A heavy robot arm stands on a welded steel table, and this piece is the surface it bolts to. From the table's centre, eight M24 x 60 bolts sit at (±375, ±265) and (±265, ±375) mm. Each passes 32 mm of foot and washer first. Two locating pins at (-322, -322) and (322, 322) have 14 mm shanks, 10 mm long, each held down by an M6 screw. Underneath is a frame of 140 mm square tube with 12 mm corners, 1,130 x 980 mm over its outside, welded to this piece; the four bolts at y = ±375 stand above its rails. A cable clip needs an M5 thread at (-60, -446). The arm tilts the joint with up to 25 kN m and twists it with 11 kN m, in a dusty hall. We need 50 a year.

The joint has to stay flat and hold thread, so this is one thick plate of S235, which welds readily to the frame. It is flame-cut from 35 mm plate to the frame's outline, which leaves 5.5 mm to take off. Plate of 30 mm would leave only 0.5 mm, which is too little: rolled plate can be that much too thin, and some millimetres out of flat over this length, before any welding. Welding pulls it further out of true, so the top is milled and then ground afterwards, to 29.5 mm. Only then are the holes drilled, tapped and reamed in a jig.

The bolts have 60 - 32 = 28 mm left for thread. The plate takes all of it, and the bolts still end above the rails. Only 1.5 mm is left below them, too little for the tap's tapered start, so at the four bolts above the rails the drill and the tap run on through the tube's wall. The model still lacks these holes in the tube's wall. In the worst direction 25 kN m pulls the furthest bolt with 25,000 × 0.459 / 0.843 = 14 kN, which is small for an M24. The pin holes are reamed 11 mm deep, 1 mm more than the shanks, and an M6 thread runs on through the plate below each.

The part in CadQuery (millimetres):

```python
"""Table top."""

import math
import cadquery as cq


def corners(dx, dy, x=0, y=0):
    return [(x + i * dx / 2, y + j * dy / 2) for i, j in ((-1, -1), (1, -1), (1, 1), (-1, 1))]


PITCH = {5: 0.8}
TABLE_L, TABLE_W, TABLE_T = 1130, 980, 29.5  # the plate ground flat after welding
TUBE_R = 12
BASE_BOLTS = corners(750, 530) + corners(530, 750)  # eight M24, 830 over the feet
BASE_PINS, PIN_SHANK = [(-322, -322), (322, 322)], 10
TABLE_CLIP = (-60, -446)


def tap_drill(d):
    return round(d - PITCH[d] + 0.01, 1)


def drilled(d, depth, point):
    """A blind hole's cutter, its mouth at the origin; depth is that of the full diameter."""
    r = d / 2
    tip = depth + r / math.tan(math.radians(point / 2))
    return (
        cq.Workplane("XZ")
        .polyline([(0, 0), (r, 0), (r, -depth), (0, -tip)])
        .close()
        .revolve(360, (0, 0), (0, 1))
    )


# plate, with the bolts and pin screws right through
top = (
    cq.Workplane("XY")
    .box(TABLE_L, TABLE_W, TABLE_T, centered=(True, True, False))
    .edges("|Z")
    .fillet(TUBE_R)
    .faces(">Z")
    .workplane(origin=(0, 0, TABLE_T))
    .pushPoints(BASE_BOLTS)
    .hole(24)
    .faces(">Z")
    .workplane(origin=(0, 0, TABLE_T))
    .pushPoints(BASE_PINS)
    .hole(6)
)

# pins: reamed, drilled 1 deeper
pin = drilled(14, PIN_SHANK + 1 + 1, 118)
for x, y in BASE_PINS:
    top = top.cut(pin.translate((x, y, TABLE_T)))

# clip: a blind thread has three pitches to spare
clip = drilled(tap_drill(5), 9 + 3 * PITCH[5], 140).union(
    cq.Workplane("XY").circle(5 / 2).extrude(-9)
)
top = top.cut(clip.translate((*TABLE_CLIP, TABLE_T)))

result = top
```
